A robot joint's motor drives its first planetary stage through this part, with up to 0.27 N m and 3,000 rpm over a life of 20,000 hours. Measured rearward from the front face of the first bearing, two 5 mm bore bearings sit at 0 to 4 and 4.5 to 8.5 mm, with ground spacers behind each, and the motor's hub, whose 5.01 mm hole has a flat 2.01 mm from the axis, lies from 9 to 11.4 mm; a single M2.5 screw from the rear, 4.5 mm long under its head, must clamp hub, spacers and inner races together. In front, five 30-tooth planets of module 0.4, on a radius of 12 mm, run from 3.6 to 0.8 mm before the datum and need a 30-tooth sun. Teeth can't be finished after hardening. The yearly number is 1,500.

Sun and shaft are one piece, so no joint between them can slip or run out. It is turned from 16MnCr5, hobbed, and carburised at the teeth; the bearing seat is ground afterwards. At peak each planet takes only 0.27/(5 × 0.006) = 9 N, so wear decides the steel more than strength does.

The sun is 12.8 mm across and 2.8 mm wide. Behind it the shaft drops to a 6.4 mm shoulder, which stops the first bearing's inner race and lies well below the tooth roots, so the hob runs out freely.

The journal is 4.99 mm all along. A flat 1.99 mm from the axis drives the hub and starts 0.4 mm before it, so the hub's front edge never meets the end of the flat. The shaft ends 0.4 mm inside the hub, which lets the screw press on the hub and not on the shaft. Its M2.5 thread is 4.8 mm deep and leaves about 0.74 mm under the flat.

CAD program (CadQuery, mm):

```python
"""Rotor shaft. The input sun, cut on the rotor's shaft.

Drawn about Z, which points rearward from the joint's mounting face. The first bearing's front face is at z = 18.5.
"""

import math
import cadquery as cq

BEARING_FIT = 0.01
IN_END_PLAY = 0.1
CLAMP_GAP = 0.4  # a shaft ends this far inside what its end screw clamps; a bearing may be 0.12 narrow
EDGE = 0.2
LEAD_IN = 0.3
MOUTH = 0.15  # chamfer of tapped and reamed holes
END_SCREW_D = 2.5
END_SCREW_PITCH = 0.45
PRESSURE_ANGLE = 20
IN_THINNING = 0.02
MODULE = 0.4
IN_SUN_TEETH = 30
IN_SUN_D = MODULE * (IN_SUN_TEETH + 2)
IN_WIDTH = 2.8  # as wide as the planets
BUSH_L = 3
ROTOR_BORE = 5
ROTOR_BEARING_W = 4
SPACER_D, SPACER_T = 6.4, 0.5
CARRIER_Z, CARRIER_T = 13.2, 1.5
CARRIER_BACK = CARRIER_Z + CARRIER_T
BUSH_Z = CARRIER_BACK + IN_END_PLAY
IN_PLANET_Z = BUSH_Z + (BUSH_L - IN_WIDTH) / 2
WALL_Z = BUSH_Z + BUSH_L + IN_END_PLAY
ROTOR_BEARING_Z = WALL_Z + 0.6
SPACER_Z = ROTOR_BEARING_Z + ROTOR_BEARING_W
SLEEVE_END = SPACER_Z + SPACER_T + ROTOR_BEARING_W
HUB_WEB_Z = SLEEVE_END + SPACER_T
HUB_BACK = 29.9
SHAFT_END, SHAFT_FLAT, SHAFT_FLAT_Z = HUB_BACK - CLAMP_GAP, 2.0, HUB_WEB_Z - CLAMP_GAP
STUD_THREAD_DEPTH = 4.8
STUD_HOLE_DEPTH = 5.5


def polar(r, angle):
    return r * math.cos(math.radians(angle)), r * math.sin(math.radians(angle))


def spaced(count, start=0):
    return [start + 360 * k / count for k in range(count)]


def blind_hole(z, d, thread_depth, drill_d, drill_depth, point=140):
    """A tapped or reamed hole with its chamfer and its drilled end, from z down."""
    tip = drill_depth + drill_d / 2 / math.tan(math.radians(point / 2))
    return (
        cq.Workplane("XZ", origin=(0, 0, z))
        .polyline([(0, 0), (d / 2 + MOUTH, 0), (d / 2, -MOUTH), (d / 2, -thread_depth),
                   (drill_d / 2, -thread_depth), (drill_d / 2, -drill_depth), (0, -tip)])
        .close()
        .revolve(360, (0, 0), (0, 1))
    )


def tooth_flanks(teeth, thinning, root_d, tip_d):
    """For each involute tooth, the points of its rising and its falling flank."""
    alpha = math.radians(PRESSURE_ANGLE)
    base = MODULE * teeth * math.cos(alpha) / 2
    thickness = MODULE * math.pi / 2 - thinning
    first, last = (math.sqrt(max((d / 2 / base) ** 2 - 1, 0)) for d in (root_d, tip_d))
    rolls = [first + (last - first) * (k / 4) ** 0.7 for k in range(5)]
    flank = [(base * math.hypot(1, t), math.degrees(thickness / (MODULE * teeth) + math.tan(alpha) - alpha - t + math.atan(t))) for t in rolls]
    if root_d / 2 < base:
        flank = [(root_d / 2, flank[0][1])] + flank
    return [([polar(r, a - half) for r, half in flank], [polar(r, a + half) for r, half in flank[::-1]]) for a in spaced(teeth)]


def toothed(flanks, z):
    """The closed outline round a row of teeth, at height z."""
    outline = cq.Workplane("XY", origin=(0, 0, z)).moveTo(*flanks[-1][1][-1])
    for rising, falling in flanks:
        middle = cq.Vector(*rising[-1]) + cq.Vector(*falling[0])
        crest = middle.normalized() * math.hypot(*falling[0])
        outline = (
            outline.lineTo(*rising[0])
            .spline(rising[1:], includeCurrent=True)
            .threePointArc((crest.x, crest.y), falling[0])
            .spline(falling[1:], includeCurrent=True)
        )
    return outline.close()


def gear_flanks(teeth, thinning):
    return tooth_flanks(teeth, thinning, MODULE * (teeth - 2.5), MODULE * (teeth + 2) + 0.02)


# Sun
blank = (
    cq.Workplane("XY", origin=(0, 0, IN_PLANET_Z))
    .circle(IN_SUN_D / 2)
    .extrude(IN_WIDTH)
    .faces("<Z")
    .edges()
    .chamfer(EDGE)
)
sun = toothed(gear_flanks(IN_SUN_TEETH, IN_THINNING), IN_PLANET_Z).extrude(IN_WIDTH).intersect(blank)

# Shoulder and bearing seat
shaft = (
    cq.Workplane("XY", origin=(0, 0, IN_PLANET_Z + IN_WIDTH))
    .circle(SPACER_D / 2)
    .extrude(ROTOR_BEARING_Z - IN_PLANET_Z - IN_WIDTH)
    .faces(">Z")
    .workplane()
    .circle((ROTOR_BORE - BEARING_FIT) / 2)
    .extrude(SHAFT_END - ROTOR_BEARING_Z)
    .faces(">Z")
    .edges()
    .chamfer(LEAD_IN)
)

# Flat for the hub
flat = cq.Workplane("XY", origin=(SHAFT_FLAT - BEARING_FIT, 0, SHAFT_FLAT_Z)).box(
    ROTOR_BORE, ROTOR_BORE, ROTOR_BORE, centered=(False, True, False)
)

result = (
    sun.union(shaft)
    .cut(blind_hole(SHAFT_END, END_SCREW_D, STUD_THREAD_DEPTH, END_SCREW_D - END_SCREW_PITCH, STUD_HOLE_DEPTH))
    .cut(flat)
)
```
